The battery of a fishing drone drops into an open well in the hull's deck. This part keeps sea water out of that well, and the battery is changed several times a day.

Sizes are from the deck's face and the well's edge, a rectangle of 79 x 187 mm with 4 mm corners.
1. A lip stands on the deck all round, from 1.6 to 3.0 mm outside the edge and 2 mm high. The part must stay on it when the battery is lifted out.
2. The battery's flat flange comes to rest 4.4 mm above the deck.
3. Four hand-turned latches press the flange down, with about 60 N each.
4. Latch parts leave 4.5 mm free outside the well's edge, up to 4.5 mm above the deck.
5. Tight under 1 m of water, in salt and sand; 2,000 a year.

The latches give 240 N over a sealing line of about 540 mm, or 0.44 N per millimetre. A broad flat gasket would need more than that, so only a narrow bead is pressed.

The ring is moulded in soft silicone. Its body is 4.2 mm wide and 3.6 mm high. On top, the bead narrows from 1.4 to 0.5 mm and ends 5.1 mm above the deck, so the flange presses it down by 0.7 mm. Whether 60 N per latch is enough is to be tested.

A groove underneath is 1.1 mm wide against the lip's 1.4 mm. It grips by 0.15 mm a side and keeps the ring in place when the battery comes out. Two low ribs beside the bead end 0.3 mm below the flange; they touch only if it is driven further down.

The mould parts at the underside, away from the sealing tip.

CAD program (CadQuery, mm):

```python
"""Well seal. Soft silicone on the hull's lip; only its narrow middle bead is pressed, which keeps the latches' load near 60 N each. The deck's face lies at Z 164, the well's middle at X 0, Y -17.5."""

import cadquery as cq

DECK_Z = 164
WELL_W = 79
WELL_L = 187
WELL_Y = -17.5
WELL_R = 4
LIP_OUT, LIP_W, LIP_H = 1.6, 1.4, 2  # the lip that carries the well seal
SEAL_W, SEAL_H, SEAL_BASE, BEAD_TIP = 4.2, 5.1, 3.6, 0.5  # the battery's flange presses the bead down by 0.7


def level(z):
    return cq.Workplane("XY", origin=(0, WELL_Y, z))


def well_plan(grown):
    return cq.Sketch().rect(WELL_W + 2 * grown, WELL_L + 2 * grown).vertices().fillet(WELL_R + grown).reset()


def ring(inner, outer, z, height):
    hole = level(z).placeSketch(well_plan(inner)).extrude(height)
    return level(z).placeSketch(well_plan(outer)).extrude(height).cut(hole)


def tapered(base, tip):
    top = well_plan(tip).moved(cq.Location((0, 0, SEAL_H - SEAL_BASE)))
    return level(DECK_Z + SEAL_BASE).placeSketch(well_plan(base), top).loft()


middle = LIP_OUT + LIP_W / 2
bead = tapered(middle + LIP_W / 2, middle + BEAD_TIP / 2).cut(
    tapered(middle - LIP_W / 2, middle - BEAD_TIP / 2)
)

seal = ring(0.2, SEAL_W + 0.2, DECK_Z, SEAL_BASE)
# groove that grips the hull's lip
seal = seal.cut(ring(LIP_OUT + 0.15, LIP_OUT + LIP_W - 0.15, DECK_Z, LIP_H))
seal = seal.union(bead)
for inner in (0.2, SEAL_W - 0.5):  # a low rib on each side
    seal = seal.union(ring(inner, inner + 0.7, DECK_Z + SEAL_BASE, 0.5))

result = seal
```
